- One of two gripping fingers on a robot's head. A servo turns this one, and it turns the other.
- Datum: its 3 mm pin; x away from the other jaw, y towards the tip. Millimetres.
- Other jaw: pin at x −40, gear of 32 teeth, module 1.25.
- Pinion: 18 teeth, 31.25 from the pin, at 247.5° from x.
- It swings outward by 45° between cheeks 6.6 apart.
- Dome: radius 44, centre at (−20, −22), with a 7.2 slot that the jaw should fill when shut.
- Rubber pad, 6 thick: back at x −13.6 from y 38 to 55, front corners at (−19, 39) and (−19.6, 54).
- Load: 0.37 N m from the pinion, stalled; grip at y 45.
- 5 a year, dry rooms.

One gear turns this jaw and the jaw turns another, so I put finger and teeth in one flat plate. Sintered lying flat in PA12, it takes its loads along the layers. It is 6 mm thick, with 0.3 mm a side between the cheeks, and its bore is 3.3 mm.

The sector has 32 teeth to the full circle, like its partner, so the jaws open equally. From the line of the pins to the pinion is 67.5°, and the swing adds 45°: ten pitches. With spare teeth at both ends that makes 14. The teeth are thinned for 0.25 mm of backlash in the mesh.

At stall the pinion pushes with 0.37 / 0.02 = 18.5 N, about 7 MPa at a tooth's root. Half the torque reaches each finger, 4 N at 45 mm.

The finger is slim, 65 mm from pin to tip, and undercut to hold the pad. Its back swells into a round lobe, to fill the jaw's half of the dome's slot. The throat comes in to x −19.5 from y 10 to 24, 0.5 mm from the centreline; if it went on sloping away below the pad, 6 mm would stay open at the top. The lobe runs on, 24 mm from the pin, to y −14. The key on the head's rim ends at y −20, so a lobe that ended at y −10 would leave 10 mm open at the foot, and this one still leaves 6 mm. I therefore ask the head's designer to raise the key by 7 mm, to y −13, within the dome's curve and 25 mm from the pin, so that the lobe swings past it. The lobe then ends behind the key, and only 1 mm of running gap stays open at the foot. Swung out by 45°, its end still clears the pinion's teeth by 4 mm.

The model, in CadQuery:

```python
"""Driven jaw."""

import math
import cadquery as cq

JAW_T = 6
MODULE = 1.25
JAW_TEETH = 32
BACKLASH = 0.25
PIVOT_Y = MODULE * JAW_TEETH / 2
PIVOT_Z = 22
PIN_BORE = 3.3  # free on the pin even when printed 0.2 small
JAW_BACK = [(9.5, 86), (10.3, 72), (12, 59), (18, 51.5), (29, 46), (39.5, 36), (44, 23), (41.8, 12), (39.5, 8)]  # its end runs 24 from the pin, to lie behind the head's key
JAW_NOSE = [(0.4, 76), (2, 81), (6, 86)]
JAW_EDGE = [(0.5, 32), (0.5, 46)]  # closes the top of the dome's slot beside the centreline
JAW_THROAT = [JAW_EDGE[-1], (4, 52), (1, 61)]
PAD_ROOT = [(6.4, 60), (6.4, 77)]  # dovetailed into the finger


def polar(r, angle):
    return (r * math.cos(math.radians(angle)), r * math.sin(math.radians(angle)))


def gear_teeth(teeth, angles, thickness):
    """Involute teeth of 20 degrees that point along the given angles, on their root circle."""
    pitch = MODULE * teeth / 2
    base, root, tip = pitch * math.cos(math.radians(20)), pitch - 1.25 * MODULE, pitch + MODULE

    def involute(r):
        pressure = math.acos(min(base / r, 1))
        return math.tan(pressure) - pressure

    def flank(r, side):
        half = (math.pi * MODULE - BACKLASH) / 4 / pitch + involute(pitch) - involute(r)
        return polar(r, side * math.degrees(half))

    radii = [base + (tip - base) * k / 4 for k in range(5)]
    tooth = (
        cq.Workplane("XY")
        .moveTo(*flank(root - 1, 1))
        .lineTo(*flank(base, 1))
        .spline([flank(r, 1) for r in radii[1:]], includeCurrent=True)
        .lineTo(*flank(tip, -1))
        .spline([flank(r, -1) for r in radii[-2::-1]], includeCurrent=True)
        .lineTo(*flank(root - 1, -1))
        .close()
        .extrude(thickness)
    )
    gear = cq.Workplane("XY").circle(root).extrude(thickness)
    for angle in angles:
        gear = gear.union(tooth.rotate((0, 0, 0), (0, 0, 1), angle))
    return gear


def about_pin(line):
    return [(x - PIVOT_Y, z - PIVOT_Z) for x, z in line]


first_tooth = -1
teeth = 14

back, nose, throat, root = (about_pin(line) for line in (JAW_BACK, JAW_NOSE, JAW_THROAT, PAD_ROOT))
pitch = 360 / JAW_TEETH
sector = gear_teeth(JAW_TEETH, [180 + (first_tooth + k) * pitch for k in range(teeth)], JAW_T / 2)
bore = cq.Workplane("XY").circle(PIN_BORE / 2).extrude(JAW_T / 2)

# half the thickness, mirrored about the middle plane
plate = (
    cq.Workplane("XY")
    .moveTo(*back[0])
    .spline(back[1:], includeCurrent=True)
    .polyline([polar(16, -35), polar(16, 140), *about_pin(JAW_EDGE)], includeCurrent=True)
    .spline(throat[1:], includeCurrent=True)
    .polyline([*root, nose[0]], includeCurrent=True)
    .threePointArc(nose[1], nose[2])
    .close()
    .extrude(JAW_T / 2)
    .union(sector)
    .cut(bore)
    .mirror("XY", union=True)
)

result = plate
```
